A bracket carries a ducted thruster at the starboard bow of an underwater vehicle. Turned half round, the same piece serves the port stern, so two are needed a year.

Datum: the point on the side frame's outer face that is level with, and abreast of, the middle of the thruster's pad.
- Frame: two M5 threads, 53 mm below the datum, 23 and 43 mm aft.
- Thruster pad: its middle is 15 mm out from the frame. It is upright and faces 45 degrees inboard and aft. Four M3 threads on a 19 mm circle: two level, two one above the other.
- The duct's level axis is 49 mm beyond the pad. The duct's middle is 53 mm out from the frame and 31 mm ahead of the datum.
- Loads: 50 N of thrust along the axis; 160 N upward at the duct when someone lifts the vehicle by it.
- Chlorinated water.

Pad and frame threads lie at different heights and 45 degrees apart. One sheet with two bends joins them: a level web, a foot bent down onto the frame, and a wing bent up behind the pad. A block milled to this shape would be mostly chips.

The lift governs. At the foot, 35 mm long and 5 mm thick, 160 N × 53 mm gives 8.5 N m, or 58 MPa. The duct also sits 64 mm ahead of the screws' middle, which twists the web by 10 N m, or about 39 MPa. Together that is about 90 MPa, against 193 MPa yield for 5052-H32.

I choose 5052 because it bends cold at the 7.5 mm inside radius, where 6061-T6 may crack. The wing's bend is 33 mm long and offset toward the outboard end, where the web has room. The holes are 3.4 mm for the thruster and 5.5 mm for the frame.

The model, in OpenSCAD:

```openscad
// Mirrored bracket, as it sits at the starboard bow: x outboard from the frame's face, y forward, z up.
// The origin is level with the web's underside, 32 mm straight below the datum.

$fn = 96;
eps = 0.01;

CLEAR_3 = 3.4;
CLEAR_5 = 5.5;
CANT = 45;
BRACKET_T = 5;
BRACKET_R = 7.5;
REACH = 15;
WING_DROP = 27;
WING_TOP = 14;
WING_BACK = 14;
WING_OUT = 42;
WING_CORNER = 4;
FOOT_FROM = 16;
FOOT_TO = 51;
FOOT_H = 30;
FOOT_HOLES = [23, 43];
FOOT_DROP = 21;
MOUNT_PCD = 19;
SIN = sin(CANT);
COS = cos(CANT);
bend = BRACKET_T + BRACKET_R;
WING_ROOT = (bend * (1 + COS) - REACH) / SIN;  // where the wing's bend meets the edge of the web

function unit(v) = v / norm(v);
function xy(c) = [c[0], c[1]];

// The arc that rounds corner c, between its neighbours a and b.
function arc(a, c, b, r) =
    let (
        u = unit(a - c),
        v = unit(b - c),
        half = acos(u * v) / 2,
        centre = c + unit(u + v) * r / sin(half),
        start = c + u * r / tan(half) - centre,
        from = atan2(start[1], start[0]),
        sweep = (180 - 2 * half) * sign(cross(c - a, b - c)),
        steps = ceil($fn * abs(sweep) / 360)
    )
    [for (i = [0 : steps]) centre + r * [cos(from + sweep * i / steps), sin(from + sweep * i / steps)]];

// A polygon of [x, y] corners; [x, y, r] rounds one.
module outline(corners) {
    n = len(corners);
    polygon([
        for (i = [0 : n - 1])
            each len(corners[i]) == 3
                ? arc(xy(corners[(i + n - 1) % n]), xy(corners[i]), xy(corners[(i + 1) % n]), corners[i][2])
                : [corners[i]]
    ]);
}

module mount_holes() {
    for (p = [[-1, 0], [1, 0], [0, -1], [0, 1]])
        translate([p[0] * MOUNT_PCD / 2, p[1] * MOUNT_PCD / 2, -BRACKET_T - eps])
            cylinder(d = CLEAR_3, h = BRACKET_T + 2 * eps);
}

// A point of the bracket's plan: along the thruster's axis from the middle of its pad, and back from the pad.
function on_wing(along, back = 0) =
    [REACH + along * SIN - back * COS, along * COS + back * SIN];

// The web reaches eps into both bends.
web_corners = [
    on_wing(WING_ROOT, bend),
    on_wing(WING_ROOT, bend - eps),
    on_wing(WING_OUT, bend - eps),
    on_wing(WING_OUT, bend),
    [bend + BRACKET_T, FOOT_TO],
    [bend - eps, FOOT_TO],
    [bend - eps, FOOT_FROM],
    [bend, FOOT_FROM]
];

// The wing above its bend: along the thruster's axis, and up from the pad's middle.
root = BRACKET_R - WING_DROP;
wing_corners = [
    [WING_ROOT, root],
    [WING_ROOT, root - eps],
    [WING_OUT, root - eps],
    [WING_OUT, -MOUNT_PCD / 2, WING_CORNER],
    [WING_BACK, WING_TOP, WING_CORNER],
    [-WING_BACK, WING_TOP, WING_CORNER],
    [-WING_BACK, -MOUNT_PCD / 2, WING_CORNER]
];

foot_corners = [
    [FOOT_FROM, -BRACKET_R + eps],
    [FOOT_FROM, -FOOT_H, WING_CORNER],
    [FOOT_TO, -FOOT_H, WING_CORNER],
    [FOOT_TO, -BRACKET_R + eps]
];

// A quarter of the bent sheet's section, in the quadrant whose low corner is given.
module bend_section(corner) {
    intersection() {
        difference() {
            circle(bend);
            circle(BRACKET_R);
        }
        translate(corner) square(bend);
    }
}

// x along the thruster's axis, y up, z out of the pad.
module on_pad() {
    translate([REACH, 0, BRACKET_T + WING_DROP])
        rotate([90, 0, 90 - CANT])
            children();
}

// A level web, with a foot bent down on the side frame and a wing bent up under the thruster's pad.
module corner_bracket() {
    wing_bend = on_wing(WING_ROOT, bend);
    difference() {
        union() {
            linear_extrude(BRACKET_T) outline(web_corners);

            translate([wing_bend[0], wing_bend[1], bend])
                rotate([90, 0, -CANT])
                    translate([0, 0, WING_ROOT - WING_OUT])
                        linear_extrude(WING_OUT - WING_ROOT)
                            bend_section([0, -bend]);
            on_pad()
                translate([0, 0, -BRACKET_T])
                    linear_extrude(BRACKET_T) outline(wing_corners);

            translate([bend, FOOT_TO, -BRACKET_R])
                rotate([90, 0, 0])
                    linear_extrude(FOOT_TO - FOOT_FROM)
                        bend_section([-bend, 0]);
            rotate([90, 0, 90])
                linear_extrude(BRACKET_T) outline(foot_corners);
        }
        on_pad() mount_holes();
        for (y = FOOT_HOLES)
            translate([-eps, y, -FOOT_DROP])
                rotate([0, 90, 0])
                    cylinder(d = CLEAR_5, h = BRACKET_T + 2 * eps);
    }
}

mirror([0, 1, 0]) corner_bracket();
```
